This piece screws a small vacuum cup into a gripper and carries its air. Heights run from the flat top of the cup's rubbery holder, 19 mm across. The holder's bore has a 0.4 mm chamfer at its mouth and is 12.0 mm to 2.2 below, 9.8 to 6.4 below, then 11.0; the piece must hold and seal there. The port's face lies 5 mm above: G1/8 female to ISO 228-1, 7 mm of thread, flat to 17 mm, sealed by a 9.5 × 1.6 O-ring that must stay on when unscrewed. A domed strainer with an 8.1 mm press-in rim, 2 mm high, and a 3 mm dome goes in from below. It is tightened to 3 N m with a 17 mm spanner and sees 15 N of pull, 7.5 N sideways 25 mm below the datum, and damp air. It may weigh 5 g. The shop's lathe can't groove an end face; 50,000 are needed a year.

Five grams rules out brass, which would weigh nearly 13 g in this shape. I turn it from 17 mm hexagon bar in 6061-T6, so the spanner flats come with the stock, and anodise it against the damp.

The neck, 8.3 over a 6.7 bore, is the weakest section: 3 N m pulls with about 1,540 N on 18.8 mm², or 82 MPa, which the alloy takes easily. The O-ring's groove is 1.25 deep for 22 % squeeze. It is milled, and starts at 9.9 mm so that the cutter clears the thread; the ring is stretched by 4 % there and stays put.

Below, a 12 mm pilot 2.0 long centres the holder and leaves 0.2 of depth, so the hexagon seats. A 10.6 rib presses into the 9.8 land and seals, and a 10.8 barb at 6.5 catches behind it with 0.1 of play. The strainer's seat is 8.0 mm, 4 deep, and ends at a step that suction pushes the rim against.

CAD program (build123d, mm):

```python
"""Fitting."""

from math import radians, tan
from build123d import *

LEAD_IN = 0.3
THREAD_D = 9.728
THREAD_L = 6.0
THREAD_END_D, THREAD_CHAMFER = 8.1, 0.6
NECK_D, NECK_L, NECK_ROOT_R = 8.3, 2.1, 0.4
HEX_AF, HEX_CORNER_D, HEX_H = 17.0, 19.0, 5.0  # for a 17 mm spanner
FACE_D, HEX_CHAMFER_ANGLE = 16.0, 30
BORE_D, BORE_CHAMFER = 6.7, 0.5
RING_SEAT_D, RING_GROOVE_W = 9.9, 2.0  # the groove's cutter has to pass the thread
RING_GROOVE_H = 1.25
PILOT_D, PILOT_L, PILOT_ROOT_R = 12.0, 2.0, 0.4
SHANK_D, SPIGOT_L = 10.0, 8.5
RIB_D, RIB_AT, RIB_LAND, RIB_W = 10.6, 4.0, 0.2, 1.0
BARB_D, BARB_AT, BARB_LAND, BARB_TIP_D = 10.8, 6.5, 0.3, 9.2
MESH_SEAT_D, MESH_SEAT_L = 8.0, 4.0  # bored for the strainer's rim
FITTING_TOP = HEX_H + THREAD_L


def slope(degrees):
    return tan(radians(degrees))


def half_section(*corners):
    """A half section in the XZ plane through corners (r, z) or (r, z, radius of its rounding)."""
    with BuildSketch(Plane.XZ) as profile:
        with BuildLine():
            FilletPolyline([c[:2] for c in corners], radius=[c[2] if len(c) > 2 else 0 for c in corners], close=True)
        make_face()
    return profile.sketch


corner_z = HEX_H - (HEX_CORNER_D - FACE_D) / 2 * slope(HEX_CHAMFER_ANGLE)
neck_top, floor, step = HEX_H + NECK_L, HEX_H - RING_GROOVE_H, MESH_SEAT_L - SPIGOT_L
with BuildPart() as fitting:
    # Hexagon, with round corners and a chamfer down from the seating face
    with BuildSketch():
        RegularPolygon(HEX_AF / 2, 6, major_radius=False)
    extrude(amount=HEX_H)
    revolve(half_section((0, 0), (HEX_CORNER_D / 2, 0), (HEX_CORNER_D / 2, corner_z), (FACE_D / 2, HEX_H), (0, HEX_H)), mode=Mode.INTERSECT)
    # Neck and thread
    revolve(half_section(
        (0, floor), (RING_SEAT_D / 2, floor), (RING_SEAT_D / 2, HEX_H), (NECK_D / 2, HEX_H, NECK_ROOT_R), (NECK_D / 2, neck_top),
        (THREAD_D / 2, neck_top + THREAD_CHAMFER), (THREAD_D / 2, FITTING_TOP - THREAD_CHAMFER), (THREAD_END_D / 2, FITTING_TOP), (0, FITTING_TOP)))
    # Spigot: pilot, sealing rib and barb
    revolve(half_section(
        (0, LEAD_IN), (FACE_D / 2, LEAD_IN), (FACE_D / 2, 0), (PILOT_D / 2, 0, PILOT_ROOT_R),
        (PILOT_D / 2, LEAD_IN - PILOT_L), (PILOT_D / 2 - LEAD_IN, -PILOT_L), (SHANK_D / 2, -PILOT_L),
        (SHANK_D / 2, -RIB_AT), (RIB_D / 2, -RIB_AT), (RIB_D / 2, -RIB_AT - RIB_LAND), (SHANK_D / 2, -RIB_AT - RIB_W),
        (SHANK_D / 2, -BARB_AT), (BARB_D / 2, -BARB_AT), (BARB_D / 2, -BARB_AT - BARB_LAND), (BARB_TIP_D / 2, -SPIGOT_L), (0, -SPIGOT_L)))
    # Groove for the sealing ring
    with BuildSketch(Plane.XY.offset(floor)):
        Circle(RING_SEAT_D / 2 + RING_GROOVE_W)
        Circle(RING_SEAT_D / 2, mode=Mode.SUBTRACT)
    extrude(amount=RING_GROOVE_H, mode=Mode.SUBTRACT)
    # Air bore, and the seat of the mesh
    revolve(half_section(
        (0, FITTING_TOP), (BORE_D / 2 + BORE_CHAMFER, FITTING_TOP), (BORE_D / 2, FITTING_TOP - BORE_CHAMFER), (BORE_D / 2, step),
        (MESH_SEAT_D / 2, step), (MESH_SEAT_D / 2, LEAD_IN - SPIGOT_L), (MESH_SEAT_D / 2 + LEAD_IN, -SPIGOT_L), (0, -SPIGOT_L)), mode=Mode.SUBTRACT)

result = fitting.part
```
